This gear sits on the slewing motor of a welding robot and drives the centre gear of a hollow reducer. Measure everything from the motor's flange face, along the shaft.

The shaft is 16 mm, with a collar ending at 4 and its tip at 35. It has a 5 × 5 × 20 key and an M6 thread in the end; a 22 × 2 washer is available. The mating gear has 84 teeth, module 1.5, 20° pressure angle, with its teeth from 29 to 43. The axes are 84 apart. The housing leaves a bore of 48 round the shaft, down to 55.

Motor torque is 4 N m rated and 12 N m peak, reversing all day at up to 2,800 rpm, in grease. Play between the teeth shows up at the torch, so it should be about 0.09 mm and stay there for years. We build 150 robots a year.

Centres of 84 with an 84-tooth wheel of module 1.5 leave 28 teeth: 42 pitch diameter and 45 over the tips, which clears the 48 bore by 1.5 all round.

The teeth are 16 wide, from 28 to 44, and overlap the wheel by 1 at each end. At 12 N m the tooth force is 12 / 0.021 = 570 N, about 80 MPa at the root. Strength is no issue, but wear is, because it opens the play. So the steel is 16MnCr5, hobbed and case-hardened, with the bore ground afterwards so that the teeth run true. Each gear's teeth are thinned by half of the 0.09 mm.

A 30 mm hub fills the space up to the shaft's collar. The pinion ends 9 beyond the shaft's tip, so the washer and M6 screw clamp it against the collar. The keyway is broached right through.

The model, in CadQuery:

```python
"""J1 pinion."""

import math
import cadquery as cq

LEAD_IN = 0.5  # chamfer of bores and spigots
J1_MOTOR_SHAFT = 16
J1_MOTOR_KEY = (5, 5, 20)
SHAFT_COLLAR = 4
J1_MOTOR_Z = 310
J1_MODULE = 1.5
J1_PINION_TEETH = 28
J1_TEETH_Z = (266, 282)
J1_PINION_HUB = 30
J1_BACKLASH = 0.06  # of the module


def teeth(module, count, z, backlash):
    """Involute spur gear, 20 degrees, with a tooth on +x."""
    r = module * count / 2
    base, root, tip = r * math.cos(math.radians(20)), r - 1.25 * module, r + module
    involute = lambda at: math.tan(a := math.acos(min(base / at, 1))) - a
    half = lambda at: (math.pi - backlash) / (2 * count) + involute(r) - involute(at)
    polar = lambda at, a: (at * math.cos(a), at * math.sin(a))
    radii = [root + (tip - root) * k / 5 for k in range(6)]
    step = 2 * math.pi / count
    outline = cq.Workplane("XY", origin=(0, 0, z)).moveTo(*polar(root, half(root) - step))
    for k in range(count):
        a = k * step
        rising = [polar(at, a - half(at)) for at in radii]
        falling = [polar(at, a + half(at)) for at in radii[::-1]]
        outline = (
            outline.lineTo(*rising[0])
            .spline(rising[1:], includeCurrent=True)
            .lineTo(*falling[0])
            .spline(falling[1:], includeCurrent=True)
        )
    return outline.close()


def keyway(shaft, key, z0, z1):
    """In a hub, toward +x (DIN 6885)."""
    return cq.Workplane("XY", origin=(0, 0, z0)).box(hub_depth(shaft, key), key[0], z1 - z0, centered=(False, True, False))


def hub_depth(shaft, key):
    return shaft / 2 + 0.4 * key[1] + 0.3


J1_PINION_LENGTH = J1_MOTOR_Z - SHAFT_COLLAR - J1_TEETH_Z[0]
J1_FACE = J1_TEETH_Z[1] - J1_TEETH_Z[0]

# z = 0 bears on the motor shaft's collar.
hub = cq.Workplane("XY").circle(J1_PINION_HUB / 2).extrude(J1_PINION_LENGTH).faces("<Z").chamfer(LEAD_IN)
gear = teeth(J1_MODULE, J1_PINION_TEETH, J1_PINION_LENGTH - J1_FACE, J1_BACKLASH).extrude(J1_FACE)
bore = cq.Workplane("XY").circle(J1_MOTOR_SHAFT / 2).extrude(J1_PINION_LENGTH)

pinion = (
    hub.union(gear)
    .cut(bore)
    .edges("%CIRCLE")
    .edges(cq.selectors.RadiusNthSelector(0))
    .chamfer(LEAD_IN)
    .cut(keyway(J1_MOTOR_SHAFT, J1_MOTOR_KEY, 0, J1_PINION_LENGTH))
)

result = pinion
```
